- In a high-voltage cabinet, two clear sheets hang from a level steel rail in front of live parts. This post carries one end of the rail and closes the gap beside the sheets. One stands on the left wall and one on the right; 400 a year.
- Datum: wall's inner face x = 0, pad z = 0.
- The rail is 42 mm high, centred at z = 1396, and lies on the post's front face. Its M6 bolt is at x = 27.3.
- The nearer sheet's edge is at x = 41.3. The sheets start at z = 687, just above a steel panel that ends at z = 686.
- Load: two sheets of 3.2 kg and a rail of 1.4 kg, shared by two posts: 7.8 × 9.81/2 = 38 N.
- The rail must be earthed through this joint. It is coated, and its bolt has a stainless nut with a serrated flange, behind the post.
- The walls are welded, so their spacing varies a little.
- Outdoor cabinet, −40 to 55 °C.

With only 38 N to carry, the post is mainly a screen. I fold it from 1.52 mm mild steel as a plain angle, laser cut with one bend, and weld it to the wall before the shell is powder coated.

The free leg is 40.3 mm wide and ends 1 mm short of the sheet's edge, so the strip left open between sheet and wall is about 1 mm wide. For the same reason the post is 732 mm long, from z = 687 to just past the rail's top edge. The other leg lies 30 mm along the wall.

The bolt passes a level slot of 9.6 × 7.6 mm. An M6 bolt can shift 3.6 mm sideways in it, which takes up the spread of the welded walls. A second slot sits at the same distance from the other end. Turned end for end, the same piece therefore fits the opposite wall.

Post and rail are both coated, and steel left bare would rust. The nut's serrations bite through the coat on the post. The bolt's head must have a serrated flange too, to bite through the coat on the rail; the two then earth it.

The part in CadQuery (millimetres):

```python
"""Front barrier post, as it stands on the right wall. z = 0 is its middle, 1053 above the pad, and it reaches from the wall toward -x."""

import cadquery as cq

T = 2.66  # 12 gauge sheet, and its inside bend radius
CLEAR = {3: 3.4, 4: 4.5, 6: 6.6, 8: 9, 10: 11, 12: 13.5}  # clearance holes
WIDTH = 1626
HALF = WIDTH / 2
INNER = HALF - T
PANEL_TOP = 686
RAIL_Z = 1396
RAIL_H = 42
RAIL_BOLT_X = 783
RAIL_T = 1.52
BARRIER_POST_X = 770
FRONT_POST_FOOT = PANEL_TOP + 24


def wall_angle(reach, high, t=T):
    """An upright angle: one leg lies on the wall, at x = 0, and the other stands off it, at y = 0."""
    return (
        cq.Workplane("XY")
        .moveTo(-reach, 0)
        .lineTo(-2 * t, 0)
        .tangentArcPoint((2 * t, 2 * t))
        .lineTo(0, 30)
        .lineTo(-t, 30)
        .lineTo(-t, 2 * t)
        .tangentArcPoint((-t, -t))
        .lineTo(-reach, t)
        .close()
        .extrude(high / 2, both=True)
    )


def barrier_post(foot, top):
    post = wall_angle(INNER - BARRIER_POST_X, top - foot + RAIL_H + 4, RAIL_T)
    slots = (
        cq.Workplane("XZ")
        .center(RAIL_BOLT_X - INNER, 0)
        .pushPoints([(0, -(top - foot) / 2), (0, (top - foot) / 2)])
        .slot2D(CLEAR[6] + 3, CLEAR[6] + 1)
        .extrude(2 * T, both=True)
    )
    return post.cut(slots)


result = barrier_post(FRONT_POST_FOOT, RAIL_Z)
```
